Each battery tray has two upright walls, 160 a year, which stiffen its floor against a hanging hose and separate a battery from the power gear. Heights run from the floor, x from the tray's middle toward the battery and y across it: half the hose's peak pull, 1 kN, acts downward near y = 40, through threads M5 at x = 38, y = 0, ±80 and ±132, and must reach the tray's sides, 296 mm apart inside. A contact socket bears on the wall at x = 52, with M5 threads at y = ±20, height 111; the battery's face is at x = 58.5, with two guides on M4 screws at y = ±35, heights 49 and 85. Cables pass both ends above height 45, outside y = ±125. The power gear has bare terminals at 108 V, the nearest at x = 10 and from height 50 up; when one battery is lifted out, the other keeps some of them live.

The floor alone would sag: the load has to travel some 110 mm to the nearer side. An upright sheet 128 mm high is a deep beam on edge, so the 68 N m or so of bending costs it very little stress.

It is one piece of 3 mm 5052, laser-cut and bent once. The foot turns in under the socket, away from the battery, and takes the five floor screws, the outer ones close to the tray's sides. 5052 takes the tight bend, 3 mm inside. The wall itself fills x = 52 to 55 and leaves 3.5 mm to the battery.

The lower part is 284 mm wide; above 41 mm it steps in to 240 mm for the cables. Between its edges the wall is closed. Three windows of 56 by 44 mm would save just under 60 g, but with the battery out a finger would pass straight through an outer one to live metal 45 mm behind the wall's face. The M4 threads for the guides are tapped straight into the sheet.

The wall alone doesn't keep hands off the power gear: the 30 mm gaps between its ends and the frame's beams must stay open for the cables, and a finger gets round the wall there. The designer of the power gear is therefore asked for insulating boots, 2 mm thick, on all six M8 terminals, each enclosing the bare metal as far as the lugs' sleeves and the fuse's body. They go on before the first battery goes in.

CAD program (CadQuery, mm):

```python
"""Partition. Carries the hose's weight out to the tray's sides, a battery socket and two guides."""

import cadquery as cq

TRAY_T = 2
TRAY_Z = -75
FLOOR_Z = TRAY_Z + TRAY_T
PARTITION_X, PARTITION_T, PARTITION_LIP, PARTITION_TOP = 52, 3, 29, 55
PARTITION_Y, PARTITION_NOTCH_Y, PARTITION_NOTCH_Z = 142, 120, -32
PARTITION_SCREW_X, PARTITION_SCREWS_Y = 38, (-132, -80, 0, 80, 132)
GUIDE_Y = 35
GUIDE_SCREWS_Z = (-24, 12)
GUIDE_THREAD = 4
SOCKET_SCREW_Y = 20
SOCKET_SCREW_Z = 38
CLEAR = {3: 3.4, 4: 4.5, 5: 5.5, 6: 6.6, 8: 9}
BOTH = (1, -1)


def bent_partition():
    t, top, back = PARTITION_T, PARTITION_TOP - FLOOR_Z, PARTITION_X + PARTITION_T
    notch = PARTITION_NOTCH_Z - FLOOR_Z

    bent = (
        cq.Workplane("XZ")
        .polyline([(PARTITION_LIP, 0), (back, 0), (back, top), (PARTITION_X, top), (PARTITION_X, t), (PARTITION_LIP, t)])
        .close()
        .extrude(PARTITION_Y, both=True)
        .edges("|Y and >X and <Z")
        .fillet(2 * t)
        .edges(cq.selectors.NearestToPointSelector((PARTITION_X, 0, t)))
        .fillet(t)
    )

    # no windows: a finger would reach live terminals through them
    half = [(PARTITION_Y, 0), (PARTITION_Y, notch), (PARTITION_NOTCH_Y, notch), (PARTITION_NOTCH_Y, top)]
    front = (
        cq.Workplane("YZ")
        .polyline(half + [(-y, z) for y, z in reversed(half)])
        .close()
        .extrude(back)
    )
    for y, z, r in ((PARTITION_Y, notch, 4), (PARTITION_NOTCH_Y, notch, 6), (PARTITION_NOTCH_Y, top, 8)):
        front = (
            front.edges("|X")
            .filter(lambda e: abs(abs(e.Center().y) - y) < 0.01 and abs(e.Center().z - z) < 0.01)
            .fillet(r)
        )

    socket_holes = (
        cq.Workplane("YZ")
        .pushPoints([(s * SOCKET_SCREW_Y, SOCKET_SCREW_Z - FLOOR_Z) for s in BOTH])
        .circle(CLEAR[5] / 2)
        .extrude(back)
    )
    screw_holes = (
        cq.Workplane("XY")
        .pushPoints([(PARTITION_SCREW_X, y) for y in PARTITION_SCREWS_Y])
        .circle(CLEAR[5] / 2)
        .extrude(t)
    )
    return bent.intersect(front).cut(socket_holes).cut(screw_holes)


guide_threads = (
    cq.Workplane("YZ", origin=(PARTITION_X, 0, 0))
    .pushPoints([(s * GUIDE_Y, z - FLOOR_Z) for z in GUIDE_SCREWS_Z for s in BOTH])
    .circle(GUIDE_THREAD / 2)
    .extrude(PARTITION_T)
)

result = bent_partition().cut(guide_threads)
```
